In the free swivels of a wheelchair arm, two angular contact bearings, 15 × 28 × 7 mm, sit back to back in one 28 mm bore. This part holds their outer rings 12 mm apart. A separate sleeve, 18 mm outside and 12 mm long, lies between the inner rings and turns with the shaft; it is lapped 0.01 mm shorter to preload the pair.

The bearings and both spacers go in before the 15 mm shaft does, and until then nothing else keeps the inner sleeve in line. In use the arm's tipping moment presses on this part with up to 1 kN along the axis. The joint is sealed at the bearings. 600 are needed a year.

The length must be true and the ends parallel, so the part is turned from 6061 bar and then faced to 12 mm.

It is 27.9 mm outside, an easy slide in the 28 mm bore, and 24.6 mm inside, so it presses on the outer rings only. After the 0.2 mm chamfers each end face has 103 mm², and 1 kN makes about 10 MPa.

A rib at mid-length narrows the bore to 18.4 mm over 2 mm. That leaves 0.2 mm round the loose inner sleeve; with this part's own 0.05 mm of play in its bore, the sleeve stays within 0.25 mm of centre, so the shaft finds its way through. Once the shaft is in, the sleeve, whose bore is 15.1 mm, can sit 0.05 mm off centre on it, and at least 0.1 mm still keeps rib and turning sleeve apart. The rib's flanks slope over 3 mm each way, which lets a boring tool form them from either end.

The part in build123d (millimetres):

```python
"""Outer spacer."""

from build123d import *

PITCH = {2: 0.4, 2.5: 0.45, 3: 0.5, 4: 0.7, 5: 0.8, 6: 1}  # ISO coarse threads
CLEAR = {2: 2.2, 2.5: 2.9, 3: 3.4, 4: 4.5}  # clearance holes
SINK = 2.24  # ISO 10642 head over thread diameter
SWIVEL_BEARING = (15, 28, 7)  # 7902, in pairs back to back: their lines of contact cut the axis 29 apart
SWIVEL_SPACER = 12
SEAT_LIP_D = 24.6
SHAFT_PILOT = 18


def half_section(corners):
    """A turned piece's outline through (radius, z); a third number chamfers that corner."""
    points = []
    for before, (r, z, *cut), after in zip([corners[-1], *corners], corners, [*corners[1:], corners[0]]):
        here = Vector(r, z)
        points += [here + (Vector(*other[:2]) - here).normalized() * cut[0] for other in (before, after)] if cut else [here]
    with BuildSketch(Plane.XZ) as half:
        Polygon(*points, align=None)
    return half.sketch


def sleeve(bore, outside, low, high, edge=0.2):
    return [(bore / 2, low, edge), (outside / 2, low, edge), (outside / 2, high, edge), (bore / 2, high, edge)]


def drill(*patterns):
    """Cuts each pattern of holes into the piece that is being built."""
    for h in patterns:
        r = (CLEAR[h.d] if h.kind == "sunk" else h.d) / 2
        core = {"tap": r - PITCH.get(h.d, 0) / 2, "ream": r - 0.1}.get(h.kind, r)
        start = [(SINK * h.d / 2, 0.5), (SINK * h.d / 2, 0), (r, r - SINK * h.d / 2)] if h.kind == "sunk" else [(r, 0)]
        end = [(0, -h.depth)] if h.through else [*([(core, -h.depth), (core, -h.drilled)] if core < r else []), (0, -h.drilled - 0.6 * core)]
        tool = Solid.revolve(half_section([(0, start[0][1]), *start, (r, -h.depth), *end]).face(), 360, Axis.Z)
        with Locations(*h.places()):
            add(tool, mode=Mode.SUBTRACT)


def turned(corners, *patterns):
    with BuildPart() as piece:
        revolve(half_section(corners), axis=Axis.Z)
        drill(*patterns)
    return piece.part


SPACER_GUIDE, GUIDE_LONG = SHAFT_PILOT + 0.4, 2  # a rib in the outer spacer keeps the inner one in line until the shaft comes


def outer_spacer_section(drop):
    long = SWIVEL_SPACER + drop
    low, high = (long - GUIDE_LONG) / 2, (long + GUIDE_LONG) / 2
    return [*sleeve(SEAT_LIP_D, SWIVEL_BEARING[1] - 0.1, 0, long), (SEAT_LIP_D / 2, high + 3), (SPACER_GUIDE / 2, high), (SPACER_GUIDE / 2, low), (SEAT_LIP_D / 2, low - 3)]


result = turned(outer_spacer_section(0))
```
